Each of two arms swings a mop holder down behind a floor scrubber and lifts it again. One design serves both sides; 400 a year.

Datum: the frame pivot, with the mop raised. x points to the tail, y up.
- Frame pivot at (0, 0) and holder hinge at (127.8, −19.1). At both, the M6 thread of an 8 mm shoulder screw passes through.
- A 20 mm cross tube at (35, −5) joins the arms and brings the lifting torque.
- The holder's flat top plate lies 11 mm from the hinge axis. Raised, it must rest with its tail side tilted up by 40°. From there it must be free to turn 20° tail-down, and then stop.
- The arm swings down by up to 36°.
- At the bottom of the swing, a trapped mop can pull one hinge straight down with 820 N. The holder's lug rides on the screw's shoulder, so this pull acts 7 mm to the side of the arm's middle plane.
- Up to x = 107, the frame's plate lies at y = 18.

Expect constant splash.

Pivot, tube, hinge and both stops lie in one plane, so a single profile can hold them all. It is laser cut from 4 mm stainless 304 and welded to the tube, with no separate stops to fit.

The foot below the hinge has two flats, each 11 mm from the hinge axis. The heel, on the tail side, is cut at 40° and carries the raised holder. The toe, on the other side, is turned 20° from it and ends the rocking.

The arm is about 31 mm deep along its length, and 26 mm round the frame pivot, where it stays 5 mm below the frame. A 20.2 mm hole takes the tube. The 6.4 mm holes let the screws' shoulders seat on the faces.

At the bottom of the swing the hinge lies 67 mm from the tube in plan, so the moment there is 820 N × 67 mm = 55 Nm. The section left beside the hole has about 465 mm³, which gives 118 MPa. The pull along the arm, about 580 N, adds about 13 MPa. It acts 7 mm beside the arm's middle plane, so it also bends the 4 mm plate sideways: 580 N × 7 mm = 4.1 Nm on the 83 mm³ of the full depth, or 49 MPa, up to where the tube is welded in. Even with all three added, the arm sees 180 MPa, against about 205 MPa at yield.

The part in OpenSCAD (millimetres):

```openscad
// Mop arm. Heel and toe end the holder's rocking; lifted, it hangs against the heel.

$fn = 96;

LUG_T = 4;
MOP_AT = [260, 71];
MOP_TILT = 40;
MOP_PIVOT = [140, 115];
MOP_TUBE = [20, 2];
MOP_TUBE_AT = [35, -5];
MOP_HINGE = [22, 14];
MOP_ROCK = 20;
MOP_PLATE_T = 3;

function about(centre, spots, turn = 0) = [
    for (s = spots)
        centre + [s[0] * cos(turn) - s[1] * sin(turn), s[0] * sin(turn) + s[1] * cos(turn)]
];

KNUCKLE = about(MOP_AT - MOP_PIVOT, [MOP_HINGE], MOP_TILT)[0];
KNUCKLE_H = MOP_HINGE[1] - MOP_PLATE_T;

heel = [[26, -KNUCKLE_H], [14, -KNUCKLE_H]];
toe = about([0, 0], [[-14, -KNUCKLE_H], [-26, -KNUCKLE_H]], -MOP_ROCK);
foot = about(KNUCKLE, concat([[0, 11], [26, -2]], heel, [[-2, 1.5 - KNUCKLE_H]], toe), MOP_TILT);

module holes(d, at = [[0, 0]]) {
    for (p = at)
        translate(p) circle(d = d);
}

linear_extrude(LUG_T, center = true)
    difference() {
        union() {
            polygon(concat(
                [[0, 13], MOP_TUBE_AT + [0, 16]],
                foot,
                [MOP_TUBE_AT - [0, 16], [0, -13]]
            ));
            circle(d = 26);
        }
        holes(6.4, [[0, 0], KNUCKLE]);
        holes(MOP_TUBE[0] + 0.2, [MOP_TUBE_AT]);
    }
```
